Wanted: the rigid core of a drive wheel for a 225 g indoor robot, 20 a year.
Datum: the wheel's inner face, on the axle; z outward, mm.
1. A bought servo horn drives it. The horn's disc is 20 diameter and 1.6 thick, with its outer face at z = 3 and a 7 diameter hub toward the robot. The disc has eight 1.2 holes on a 14 circle.
2. The horn's screw, with a 3.8 head, is driven from outside after the wheel is on.
3. A rubber tyre fits over the core. Its bore is 23.6 up to z = 4, widens to 24.4 at z = 5.2 and ends at an inward lip at z = 16. It must not walk off sideways.
4. Loads: 1.1 N radially; 0.147 N m when the wheel is jammed.
5. The horn must run true in the core and not slip.

Everything here is round and must be concentric, so the rim is turned from ABS bar. The horn's seat and the tyre's seat are cut in one chucking.

The seat is 19.95 mm in diameter and 3 mm deep, a light press on the 20 mm disc. It centres the horn, and the shoulder at z = 3 sets the depth. The press need not carry the torque: hot glue on the disc's inboard side runs into the horn's holes and keys it. A jam asks 0.147 / 0.010 = 15 N at the disc's edge.

Beyond the shoulder a 17 mm bore runs right through, so a screwdriver reaches the horn screw.

Outside, the rim is 24 mm and stretches the tyre by 0.4 mm. From z = 4 to 5.2 it swells to 24.8 mm and stays so to the outer end. The tyre's narrow part sits inboard of the swell and cannot climb it outward, while the tyre's lip stops it moving inward.

CAD program (build123d, mm):

```python
"""Wheel rim."""

from build123d import *

TYRE_W = 18
TYRE_LIP = 2
RIM_D, RIM_BORE, RIM_CHAMFER = 24, 17, 0.5
RIM_L = TYRE_W - TYRE_LIP
LOCK_FROM, LOCK_TO, LOCK_RISE = 4, 5.2, 0.4  # the rim swells inside the tyre, so that the tyre can't walk off
RIM_SEAT_D, RIM_SEAT_DEPTH = 19.95, 3  # centres the horn's disc; glue carries the torque


def turned(outline):
    """A solid of revolution about z from (radius, z) corners."""
    with BuildPart() as part:
        with BuildSketch(Plane.XZ):
            Polygon(*outline, align=None)
        revolve(axis=Axis.Z)
    return part.part


c, r, bore, seat = RIM_CHAMFER, RIM_D / 2, RIM_BORE / 2, RIM_SEAT_D / 2
swell = r + LOCK_RISE

result = turned([(seat + c, 0), (r - c, 0), (r, c), (r, LOCK_FROM), (swell, LOCK_TO), (swell, RIM_L - c), (swell - c, RIM_L),
               (bore, RIM_L), (bore, RIM_SEAT_DEPTH), (seat, RIM_SEAT_DEPTH), (seat, c)])
```
